A navigation lidar stands on the flat steel lid of a truck's sensor head, 130 mm long and 220 wide, and needs protection from knocks and pulling hands. The lidar is 64 mm across and rises 42 mm above the lid; its flange is 80 × 80, with four screws at ±32 mm from its axis. It looks all round through a window between 12 and 37 mm above the lid, and may lose only narrow angles. Technicians must be able to lift it out upward without removing the guard. The guard must bear 250 N sideways at its top, indoors. 200 a year are wanted.

Corner legs cost the lidar least of its view, so the guard is a bridge on four legs, cut from one 3 mm S235 sheet, bent twice and welded to the lid. It is 130 mm square, as long as the lid. Each leg is 14 mm wide and hides about 8°. The side openings reach 42 mm up, clear of the window, and front and back are open.

The top stands at 60 mm, 15 above the lidar on its underside. A 106 × 98 mm opening in it lets the 80 mm flange out and a screwdriver in.

Sideways, the legs bend the weak way. Even as free cantilevers they see 62.5 N × 58.5 mm / 21 mm³ = 174 MPa, below the 235 MPa yield. The guard is tumbled, since hands will meet its edges.

CAD program (CadQuery, mm):

```python
"""Lidar guard."""

import cadquery as cq

HEIGHT = 1910
HEAD_L = 130
HEAD_TOP = 1850
GUARD_T, GUARD_BAR, GUARD_LEG = 3, 18, 14


def block(x, y, z):
    """A box centred on the z axis, standing on z = 0."""
    return cq.Workplane("XY").box(x, y, z, centered=(True, True, False))


w, h = HEAD_L / 2, HEIGHT - HEAD_TOP

inside = block(2 * w, 2 * (w - GUARD_T), h - GUARD_T).edges("|X and >Z").fillet(GUARD_T)
window = block(2 * (w - 12), 2 * (w - 16), h).edges("|Z").fillet(6)
opening = block(2 * (w - GUARD_LEG), 2 * w, h - GUARD_BAR).edges("|Y and >Z").fillet(4)

guard = (
    block(2 * w, 2 * w, h)
    .edges("|X and >Z")
    .fillet(2 * GUARD_T)
    .cut(inside)
    .cut(window)
    .cut(opening)
)

result = guard
```
